The timing gear on the second shaft of our Roots pump is split, so that the rotors can be set after everything else is on the shafts. You have the inner half, which carries a toothed rim. 300 a year.

Zero is the end of a spacer, 44 mm across. The lock nut's washer bears at 40. The shaft's seat is 32.00, with a key 10 wide, 3 proud, from 4 to 32. The rim is 24 wide with a 60.00 bore, and lies from 16 to 40. It goes on last, from the nut's side, and must turn by hand until four M8 screws on an 82 circle clamp it, at 17 kN each. Two 6 mm dowels on the same circle then fix it; at an overhaul they need fresh holes.

The other shaft is 116 away. Its gear is 120 across, and its oil slinger, 140 across, spins from 0 to 2. Peak torque is 29 N m.

The rim needs a centre to turn on and a face to be clamped to, so the hub is a spigot with a flange behind it.

The spigot is ground to 59.96 mm. Shrinking the hub on its shaft swells it by about 0.01, and the remaining 0.03 lets the rim turn by hand without running out. The bore is 31.98 for that shrink fit, with a keyway.

The flange is 100 across. That leaves 5 of metal outside the M8 threads and 6 to the other gear's teeth, so the two can be fitted in either order, once the slinger is on: it can't pass the flange. It starts at 5, because the slinger overlaps its edge and spins up to 2. Its 11 of thickness holds the threads. Friction carries 4 × 17,000 × 0.12 × 0.041 = 335 N m, against 29.

The dowel holes are cut through the timed rim. At an overhaul the rim moves on a quarter turn, over solid flange. C45, turned, is enough, since nothing rubs here.

The model, in CadQuery:

```python
"""Gear hub. Its flange passes the drive gear's teeth. The dowel holes are reamed through the timed rim; at an overhaul a quarter turn of the rim finds fresh metal.
Z = 0 is the flange's face under the rim, 16 from the spacer's end; Z points to the lock nut."""

from math import radians, tan
import cadquery as cq

BREAK, CHAMFER, LEAD_IN = 0.5, 1, 2  # broken edges, chamfers, and the taper that starts a fit
GEAR_SEAT = 32
GEAR_FIT = 0.02
RELIEF_W = 3
RELIEF_T = 0.3
RELIEF_R = 0.8
RELIEF_RAMP = 15  # degrees, after DIN 509 E
FACE = 24
GEAR_L, GEAR_BOSS, GEAR_FILLET = 40, 50, 1.5
RIM_BORE = 60
RIM_CIRCLE = 82
HUB_FLANGE, HUB_FLANGE_D, HUB_PLAY = 11, 100, 0.04
PIN_D = 6
PIN_FIT = 0.02
GEAR_KEY = (10, 8, 28, 5)  # DIN 6885 A: b, h, l, t1
KEYWAY_CORNER = 0.5
KEY_PLAY = 0.3
RIM_SCREW = (8, 40)

HUB_START = FACE - GEAR_L

fit, r, boss = (RIM_BORE - HUB_PLAY) / 2, HUB_FLANGE_D / 2, GEAR_BOSS / 2
bore = (GEAR_SEAT - GEAR_FIT) / 2  # shrunk on
ramp = RELIEF_T / tan(radians(RELIEF_RAMP))
undercut = fit - RELIEF_T  # in which the wheel runs out

hub = (
    cq.Workplane("XZ")
    .moveTo(bore + BREAK, HUB_START)
    .lineTo(boss - CHAMFER, HUB_START)
    .lineTo(boss, HUB_START + CHAMFER)
    .lineTo(boss, -HUB_FLANGE - GEAR_FILLET)
    .tangentArcPoint((boss + GEAR_FILLET, -HUB_FLANGE), relative=False)
    .lineTo(r - BREAK, -HUB_FLANGE)
    .lineTo(r, -HUB_FLANGE + BREAK)
    .lineTo(r, -BREAK)
    .lineTo(r - BREAK, 0)
    .lineTo(undercut + RELIEF_R, 0)
    .tangentArcPoint((undercut, RELIEF_R), relative=False)
    .lineTo(undercut, RELIEF_W - ramp)
    .lineTo(fit, RELIEF_W)
    .lineTo(fit, FACE - LEAD_IN)
    .lineTo(fit - BREAK, FACE)
    .lineTo(bore + BREAK, FACE)
    .lineTo(bore, FACE - BREAK)
    .lineTo(bore, HUB_START + BREAK)
    .close()
    .revolve(360, (0, 0, 0), (0, 1, 0))
)

b, h, _, t1 = GEAR_KEY
keyway_top = GEAR_SEAT / 2 + h - t1 + KEY_PLAY
keyway = (
    cq.Workplane("XY", origin=(0, 0, HUB_START))
    .box(keyway_top, b, GEAR_L, centered=(False, True, False))
    .edges("|Z and >X")
    .fillet(KEYWAY_CORNER)
)

result = (
    hub.cut(keyway)
    .copyWorkplane(cq.Workplane("XY"))
    .polarArray(RIM_CIRCLE / 2, 45, 360, 4)
    .hole(RIM_SCREW[0], HUB_FLANGE)  # M8
    .polarArray(RIM_CIRCLE / 2, 90, 360, 2)
    .hole(PIN_D - PIN_FIT, HUB_FLANGE)
)
```
